- Needed: 5,000 a year, for a greased servo gearbox.
- Task: take the drive from a motor's worm at 40:1 and pass it to a spindle.
- Worm: hardened steel, single start, right hand, lead 0.942 mm, pitch diameter 5.7 mm, 20° pressure angle, up to 15,000 rpm. The axes cross at right angles, 8.86 mm apart.
- Spindle: a straight knurl, 3.58 mm over its crests. A pinion's end face stops the wheel 1.3 mm above the worm's axis.
- Assembly: wheel and spindle are lowered along their own axis, past the worm, which is already in place.
- Load: 0.39 N m at the peak, so 65 N at the teeth.

Because the wheel has to drop in past the worm, it can't have a hollow rim that wraps round it. It is a plain helical gear instead: 40 teeth of module 0.3, set at the worm's lead angle of 3.0°.

The price is a small contact spot. Bronze would wear quickly there, so the wheel is 16MnCr5, turned, hobbed and case-hardened to match the worm.

It is 2.6 mm wide. With its upper face against the pinion, its middle then sits level with the worm's axis, where the contact belongs. The bore is ground to 3.5 mm after hardening and grips the knurl by 0.08 mm. Chamfers of 0.2 mm at both ends of the bore start it straight on the knurl.

The part in build123d (millimetres):

```python
"""Worm wheel."""

from math import acos, atan, cos, degrees, pi, radians, sin, tan
from typing import NamedTuple
from build123d import *

BREAK = 0.2


class Gear(NamedTuple):
    """An involute gear; the shift is in modules."""
    teeth: int
    module: float
    shift: float
    width: float
    helix: float = 0

    @property
    def pitch_r(self):
        return self.teeth * self.module / cos(radians(self.helix)) / 2

    @property
    def tip_r(self):
        return self.pitch_r + self.module * (1 + self.shift)

    @property
    def root_r(self):
        return self.tip_r - 2.25 * self.module


PRESSURE_ANGLE = 20
BACKLASH = 0.025
WORM_MODULE = 0.3
WORM_PITCH_D = 5.7
WORM_LEAD = 0.942
LEAD_ANGLE = degrees(atan(WORM_LEAD / pi / WORM_PITCH_D))  # 3 degrees: it locks from a friction of 0.05, so also while it turns
WORM_WHEEL = Gear(40, WORM_MODULE, 0, 2.6, LEAD_ANGLE)  # a crossed helical gear, which wants hard steel on both sides
WORM_WHEEL_BORE = 3.5


def slope(height, angle):
    return height * tan(radians(angle))


def polar(radius, angle):
    return radius * cos(angle), radius * sin(angle)


def turned(*outline):
    """A solid of revolution about Z, from the (radius, z) corners of its section."""
    with BuildPart() as body:
        with BuildSketch(Plane.XZ):
            Polygon(*outline, align=None)
        revolve(axis=Axis.Z)
    return body.part


def sleeve(outer_d, bore_d, length, edge=BREAK, mouth=BREAK):
    """A bored blank, standing on z = 0, with its edges and both mouths chamfered."""
    r, b = outer_d / 2, bore_d / 2
    rim = [(r - edge, 0), (r, edge), (r, length - edge), (r - edge, length)] if edge else [(r, 0), (r, length)]
    return turned((b, mouth), (b + mouth, 0), *rim, (b + mouth, length), (b, length - mouth))


def tooth_outline(gear):
    """Involute teeth with rounded roots; one tooth is centred on +X."""
    alpha, step = radians(PRESSURE_ANGLE), 2 * pi / gear.teeth
    base_r, foot_r = gear.pitch_r * cos(alpha), gear.root_r + 0.3 * gear.module
    thickness = pi * gear.pitch_r / gear.teeth + 2 * gear.shift * gear.module * tan(alpha) - BACKLASH

    def half_angle(radius):
        roll = acos(min(base_r / radius, 1))
        return thickness / 2 / gear.pitch_r + tan(alpha) - alpha - tan(roll) + roll

    radii = [foot_r + (gear.tip_r - foot_r) * k / 5 for k in range(6)]
    with BuildSketch() as outline:
        with BuildLine():
            for centre in (k * step for k in range(gear.teeth)):
                rising = [polar(r, centre - half_angle(r)) for r in radii]
                falling = [polar(r, centre + half_angle(r)) for r in reversed(radii)]
                Spline(*rising)
                ThreePointArc(rising[-1], polar(gear.tip_r, centre), falling[0])
                Spline(*falling)
                ThreePointArc(falling[-1], polar(gear.root_r, centre + step / 2), polar(foot_r, centre + step - half_angle(foot_r)))
        make_face()
    return outline.face()


gear = WORM_WHEEL
bore = WORM_WHEEL_BORE

with BuildPart() as part:
    if gear.helix:
        twist = degrees(slope(gear.width, gear.helix) / gear.pitch_r)
        add(Solid.extrude_linear_with_rotation(tooth_outline(gear), (0, 0, 0), (0, 0, gear.width), twist))
    else:
        extrude(tooth_outline(gear), amount=gear.width, dir=(0, 0, 1))
    add(sleeve(2 * gear.tip_r + 1, bore, gear.width, 0, BREAK), mode=Mode.INTERSECT)

result = part.part
```
